Under the top plate of a robot's pedestal, this part encloses a gear pair in grease and carries the motor that drives it. Heights are below the plate's underside, on the robot's vertical axis. A reducer body of 190 mm diameter stands out 9 mm. The large gear, 172.5 mm across, lies from 21 to 37 mm, and its 90 x 10 mm bearing from 44 to 54 mm. A 55 mm tube turns through the middle, down to 73 mm, with a 72 x 8 mm shaft seal. The motor hangs 108 mm off the axis with its face at 66 mm: 110 mm pilot, four M8 on a 145 mm circle, 6.2 kg. The gears are module 1.5 and push apart with up to 160 N; their backlash is 0.1 mm. The part goes in from below through a 371 mm hole centred on the axis. Fifty are made a year.

The case sets the gears' centre distance, so accuracy comes first. An error of 0.035 mm there changes the backlash by 2 × tan 20° × 0.035 = 0.025 mm, a quarter of what is allowed. I mill it from 6061 plate and finish the seats for reducer, bearing and motor in one set-up.

The 190 mm bore slips over the reducer body and centres the case. The floor is 22 mm thick: it takes the bearing from above and the seal from below, with a 3 mm web between. The motor's M8 threads also end inside it, so no grease creeps out along them. A 4 mm O-ring in a groove follows the outline of the room at the top face, and a 2 mm one lies round the motor's pilot.

The flange is 12 mm thick with nine holes for M8 screws. Its outline is trimmed to a radius of 182 mm, which passes the 371 mm hole with 3.5 mm to spare. A threaded hole in the floor lets grease in.

CAD program (CadQuery, mm):

```python
"""Gear case. z runs up from the floor under the pedestal; the plate's underside lies at z = 366."""

import math
import cadquery as cq

PITCH = {3: 0.5, 4: 0.7, 5: 0.8, 6: 1, 8: 1.25, 10: 1.5, 12: 1.75}
TAP_DRILL = {3: 2.5, 4: 3.3, 5: 4.2, 6: 5, 8: 6.8, 10: 8.5, 12: 10.2}
CLEARANCE = {3: 3.4, 4: 4.5, 5: 5.5, 6: 6.6, 8: 9, 10: 11}
LEAD_IN = 0.5
REBATE_WIDTH = 2.8
REBATE_DEPTH = 1.55
SERVO_PILOT, SERVO_PCD, SERVO_M = 110, 145, 8  # AC servo motor 130 frame
REDUCER_BODY = 190  # RV-50C class
PEDESTAL_TOP = 386
TOP_T = 20
TOP_UNDER = PEDESTAL_TOP - TOP_T
MODULE = 1.5
PINION_TEETH = 31
GEAR_TEETH = 113
J1_CENTRES = MODULE * (PINION_TEETH + GEAR_TEETH) / 2
J1_MOTOR_Z = 300
CASE_FLANGE_D, CASE_FLANGE_T, CASE_WALL, CASE_FLOOR, CASE_BLOCK, CASE_EARS, CASE_PCD = 260, 12, 7, 22, 134, 176, 238
CASE_ANGLES, CASE_REACH = (55, 88, 136, 180, 224, 272, 305), 182  # the case passes the 371 mm hole
CASE_ROOM, CASE_ROOM_R = 114, 20
CASE_GROOVE = 5
CASE_GROOVE_DEPTH = 3.1
CASE_GROOVE_OFF = 4.5
GEAR_BEARING = (70, 90, 10)  # the centre gear runs between this bearing and the reducer's own
CABLE_TUBE_D = 55
TUBE_SEAL = (CABLE_TUBE_D, 72, 8)
POCKET_R = 9.5


def polar(x, pcd, angles):
    return [(x + pcd / 2 * math.cos(math.radians(a)), pcd / 2 * math.sin(math.radians(a))) for a in angles]


CASE_HOLES = polar(0, CASE_PCD, CASE_ANGLES) + [(J1_CENTRES + 45, y) for y in (-(CASE_EARS - 20) / 2, (CASE_EARS - 20) / 2)]
MOTOR_HOLES = polar(J1_CENTRES, SERVO_PCD, (45, 135, 225, 315))
J1_INLET = (-70, 30)


def bore(places, z, d, depth):
    """Plain holes from height z; a negative depth goes down."""
    return cq.Workplane("XY", origin=(0, 0, z)).pushPoints(places).circle(d / 2).extrude(depth)


def seat(x, z, d, depth):
    """A bore that locates something, with its lead-in."""
    lead = math.copysign(LEAD_IN, depth)
    return (
        cq.Workplane("XZ", origin=(x, 0, z))
        .polyline([(0, 0), (d / 2 + LEAD_IN, 0), (d / 2, lead), (d / 2, depth), (0, depth)])
        .close()
        .revolve(360, (0, 0, 0), (0, 1, 0))
    )


def room(size, radius, depth):
    """The rounded room of the motor's pinion, down from the top."""
    return (
        cq.Workplane("XY", origin=(J1_CENTRES, 0, TOP_UNDER))
        .rect(size, size)
        .extrude(-depth)
        .edges("|Z")
        .fillet(radius)
    )


def case_seal_line(off=0):
    """All within the middle of the O-ring's groove round the room of the gears, or within a line beside it."""
    out = CASE_GROOVE_OFF + off
    r = REDUCER_BODY / 2 + out
    return (
        cq.Workplane("XY", origin=(0, 0, TOP_UNDER))
        .circle(r)
        .extrude(-CASE_GROOVE_DEPTH)
        .union(room(CASE_ROOM + 2 * out, CASE_ROOM_R + out, CASE_GROOVE_DEPTH))
        .edges("|Z")
        .filter(lambda e: abs(math.hypot(e.Center().x, e.Center().y) - r) < 0.001)
        .fillet(POCKET_R - off)
    )


height = TOP_UNDER - J1_MOTOR_Z

body = (
    cq.Workplane("XY", origin=(0, 0, J1_MOTOR_Z))
    .circle(REDUCER_BODY / 2 + CASE_WALL)
    .extrude(height)
    .union(cq.Workplane("XY", origin=(J1_CENTRES, 0, J1_MOTOR_Z)).rect(CASE_BLOCK, CASE_BLOCK).extrude(height))
    .edges("|Z")
    .fillet(POCKET_R)
)

flange_length = J1_CENTRES + CASE_BLOCK / 2
flange = (
    cq.Workplane("XY", origin=(0, 0, TOP_UNDER))
    .circle(CASE_FLANGE_D / 2)
    .extrude(-CASE_FLANGE_T)
    .union(
        cq.Workplane("XY", origin=(flange_length / 2, 0, TOP_UNDER))
        .rect(flange_length, CASE_EARS)
        .extrude(-CASE_FLANGE_T)
    )
    .edges("|Z")
    .fillet(POCKET_R)
)

case = body.union(flange).intersect(cq.Workplane("XY").circle(CASE_REACH).extrude(PEDESTAL_TOP))

# the room of the gears and the O-ring's groove round it
case = (
    case.cut(seat(0, TOP_UNDER, REDUCER_BODY, CASE_FLOOR - height))
    .cut(room(CASE_ROOM, CASE_ROOM_R, height - CASE_FLOOR))
    .cut(case_seal_line(CASE_GROOVE / 2).cut(case_seal_line(-CASE_GROOVE / 2)))
)

# the motor's seat, with an O-ring's rebate round its mouth
case = (
    case.cut(bore([(J1_CENTRES, 0)], J1_MOTOR_Z, SERVO_PILOT + 2 * REBATE_WIDTH, REBATE_DEPTH))
    .cut(seat(J1_CENTRES, J1_MOTOR_Z + REBATE_DEPTH, SERVO_PILOT, CASE_FLOOR - REBATE_DEPTH))
)

# the cable tube's seal and the centre gear's bearing
case = (
    case.cut(seat(0, J1_MOTOR_Z, TUBE_SEAL[1], TUBE_SEAL[2]))
    .cut(seat(0, J1_MOTOR_Z + CASE_FLOOR, GEAR_BEARING[1], -(GEAR_BEARING[2] + 1)))  # the outer ring floats
    .cut(bore([(0, 0)], J1_MOTOR_Z, CABLE_TUBE_D + 4, CASE_FLOOR))
)

# blind threads for the motor; the drill goes three pitches further
case = (
    case.cut(bore(MOTOR_HOLES, J1_MOTOR_Z, SERVO_M, 15))
    .cut(bore(MOTOR_HOLES, J1_MOTOR_Z, TAP_DRILL[SERVO_M], 15 + 3 * PITCH[SERVO_M]))
)

# the flange's screws and the inlet
case = (
    case.cut(bore(CASE_HOLES, TOP_UNDER, CLEARANCE[8], -CASE_FLANGE_T))
    .cut(bore([J1_INLET], J1_MOTOR_Z, 8, CASE_FLOOR))
)

result = case
```
